A drone's fuel cell stack hangs upright under the frame. This part holds its front and carries the electronics. Ten a year, outdoors in dry weather.

Positions are (x, height above the floor) on the stack's front face.

- Frame underside at 464.5. M4 screws come down at x = ±36, 13 mm in front of the stack, into pressed-in nuts.
- Stack: M3 threads at x = −14 and 2, heights 377.6 and 133.5. The lower pair moves 3 mm up or down and takes 4 mm shoulder screws.
- Standoffs with 4.2 mm shanks: 70 × 56 about (−11, 303); 70 × 96 about (−11, 217); 75 × 31 about (−16, 134); one at (34, 228).
- M3 pairs 18 mm apart: upright about (71, 283) and (36, 359); level about (−7, 425) and (−7, 68).
- Its share of the weight is 13 N, three times that in a hard landing.

All fixings but the hangers lie in one plane, so this is a flat web with one flange. I use 1.5 mm 5052-H32, cut on the laser and bent once, outward, at 2 mm inside radius.

The web is 96 mm wide below a head that reaches 40 mm further right, and runs down to 58 mm, just past the lowest pair of screws. Small ears reach the outlying holes at the display's left and at (71, 283), which is lighter than widening the whole sheet. The flange is 21 mm deep and has 5.4 mm holes for the nuts.

The lower stack holes are upright slots, 4.2 mm wide with 6 mm between end centres, which gives the 3 mm each way.

Windows behind the boards save mass. Between the hangers and the stack's upper screws, the narrowest place is beside the top window, with 50 mm of sheet. At 3 g, 39 N on a lever of 12.25 mm gives 478 N·mm / 18.75 mm³ = 25 MPa, against a yield of 193 MPa.

The part in build123d (millimetres):

```python
"""Front carrier, bent, with its web lying flat: x across, y the height above the floor, z forward from the stack's front face."""

from math import pi
from build123d import *

M3_CLEAR = 3.4
CLINCH_HOLE = {3: 4.2, 4: 5.4}
STANDOFF_HOLE = 4.2
SHEET, BEND_R = 1.5, 2
EDGE_BREAK, SMALL_HOLE = 0.3, 12  # brushed on all round but for holes under that size
ARM_Z = 485
CLAMP_H = 19
BOTTOM_Z = ARM_Z - CLAMP_H - SHEET
WINDOW_R = 4
HANGER_X = 36
HANGER_OUT = 13
CELLS = 60
CELL_T = 3.5
MEMBRANE_T = 0.3
END_T = 24
END_SCREW_X = 8
END_SCREW_Z = 4.5
INSULATOR_T = 1.5
COLLECTOR_T = 0.3
STACK_X = -6
STACK_Z = 114
STACK_PLAY = 6
SLIDE_SLOT = 4.2
PACK_Z = STACK_Z + END_T + INSULATOR_T + COLLECTOR_T
PACK_H = CELLS * (CELL_T + MEMBRANE_T) + CELL_T
STACK_H = PACK_H + 2 * (PACK_Z - STACK_Z)
STACK_MID = STACK_Z + STACK_H / 2
CARRIER_X, CARRIER_FOOT, HEAD_X, HEAD_Y, FLANGE_W = (-54, 42), 58, 82, 440, 21
RELAY_AT = (71, 283)
CONVERTER_AT = (28, 359)
CONVERTER_OFF = 8
VALVES_AT = ((-7, 425), (-7, 68))
CLIP_AT = (34, 228)
UNIT_PITCH = 18  # two M3 in the back of valves, relay and converter
POWER_AT = (-11, 303)
POWER_HOLES = (70, 56)
CONTROL_AT = (-11, 217)
CONTROL_HOLES = (70, 96)
DISPLAY_AT = (-16, 134)
LCD_HOLES = (75, 31)
SIDES = (-1, 1)


def corners(x, y, about=(0, 0)):
    """Four places, x and y to each side of a middle."""
    return [(about[0] + i * x, about[1] + k * y) for i in SIDES for k in SIDES]


END_REACH = STACK_H / 2 - END_T + END_SCREW_Z
LOW_BOLTS, HIGH_BOLTS = ([(STACK_X + s * END_SCREW_X, STACK_MID + k * END_REACH) for s in SIDES] for k in SIDES)
BOARD_BOLTS = [p for at, (w, h) in ((POWER_AT, POWER_HOLES), (CONTROL_AT, CONTROL_HOLES)) for p in corners(w / 2, h / 2, at)]
DISPLAY_BOLTS = corners(LCD_HOLES[0] / 2, LCD_HOLES[1] / 2, DISPLAY_AT)
UNIT_BOLTS = [(x + s * UNIT_PITCH / 2, y) for x, y in VALVES_AT for s in SIDES] + [(x, y + s * UNIT_PITCH / 2) for x, y in (RELAY_AT, (CONVERTER_AT[0] + CONVERTER_OFF, CONVERTER_AT[1])) for s in SIDES]
WEB_TOP = BOTTOM_Z - SHEET - BEND_R


def cut_edges(sheet, thickness):
    """Where the two faces of a flat or bent sheet meet its outline and its windows."""
    faces = [f for f in sheet.faces() if f.area > thickness * f.outer_wire().length or all(abs(e.length - thickness) > 0.001 for e in f.edges())]
    edges = [e for f in faces for w in (f.outer_wire(), *(w for w in f.inner_wires() if w.length > pi * SMALL_HOLE)) for e in w.edges()]
    return [e for e in edges if edges.count(e) == 1]


def front_web():
    left, right = CARRIER_X
    ear = DISPLAY_AT[0] - LCD_HOLES[0] / 2 - 6
    with BuildSketch() as web:
        with Locations((left, CARRIER_FOOT)):
            Rectangle(right - left, WEB_TOP - CARRIER_FOOT, align=Align.MIN)
        with Locations((left, HEAD_Y)):
            Rectangle(HEAD_X - left, WEB_TOP - HEAD_Y, align=Align.MIN)
        with Locations((ear, DISPLAY_AT[1])):
            Rectangle(20, LCD_HOLES[1] + 12, align=(Align.MIN, Align.CENTER))
        with Locations((RELAY_AT[0] + 7, RELAY_AT[1])):
            Rectangle(50, UNIT_PITCH + 12, align=(Align.MAX, Align.CENTER))
        fillet([v for v in web.vertices() if v.Y < WEB_TOP - 1], 2)
        for x, y, w, h in ((-2, 442, 46, 12), (*POWER_AT, 58, 48), (*CONTROL_AT, 58, 88), (-16, 154, 54, 18)):  # lightening
            with Locations((x, y)):
                RectangleRounded(w, h, WINDOW_R, mode=Mode.SUBTRACT)
        with Locations(*HIGH_BOLTS, *UNIT_BOLTS):
            Circle(M3_CLEAR / 2, mode=Mode.SUBTRACT)
        with Locations(*LOW_BOLTS):
            SlotCenterToCenter(STACK_PLAY, SLIDE_SLOT, rotation=90, mode=Mode.SUBTRACT)
        with Locations(*BOARD_BOLTS, *DISPLAY_BOLTS, CLIP_AT):
            Circle(STANDOFF_HOLE / 2, mode=Mode.SUBTRACT)
    return web.sketch


def flange(left, right, width, nuts=None, vent=None):
    """A flange's flat face, with y measured from the outside of its bend; nuts: how far out they stand."""
    with BuildSketch() as face:
        with Locations((left, SHEET + BEND_R)):
            Rectangle(right - left, width - SHEET - BEND_R, align=Align.MIN)
        fillet(face.vertices().group_by(Axis.Y)[-1], WINDOW_R)
        if nuts:
            with Locations(*[(s * HANGER_X, nuts) for s in SIDES]):
                Circle(CLINCH_HOLE[4] / 2, mode=Mode.SUBTRACT)
        if vent:
            with Locations((0, (width + SHEET + BEND_R) / 2)):
                RectangleRounded(*vent, WINDOW_R, mode=Mode.SUBTRACT)
    return face.sketch


FRONT_FLANGES = [((CARRIER_X[0], HEAD_X, FLANGE_W, HANGER_OUT), WEB_TOP, 1, 1)]
web = front_web()
flanges = FRONT_FLANGES

faces = [flange(*sizes) for sizes, *_ in flanges]
with BuildPart() as sheet:
    extrude(web, amount=SHEET, dir=(0, 0, 1))
    for face, ((left, right, *_), end, way, side) in zip(faces, flanges):
        heel = 0 if side > 0 else SHEET
        with BuildSketch(Plane.YZ.offset(left)):
            with Locations((end, heel + side * (SHEET + BEND_R))):
                Circle(SHEET + BEND_R)
                Circle(BEND_R, mode=Mode.SUBTRACT)
                Rectangle(10, 10, align=(Align.MIN if way > 0 else Align.MAX, Align.MAX if side > 0 else Align.MIN), mode=Mode.INTERSECT)
        extrude(amount=right - left, dir=(1, 0, 0))
        with BuildSketch(Plane((0, end + way * BEND_R, heel), x_dir=(1, 0, 0), z_dir=(0, -side, 0))):
            add(face)
        extrude(amount=SHEET, dir=(0, way, 0))
    chamfer(cut_edges(sheet, SHEET), EDGE_BREAK)

result = sheet.part
```
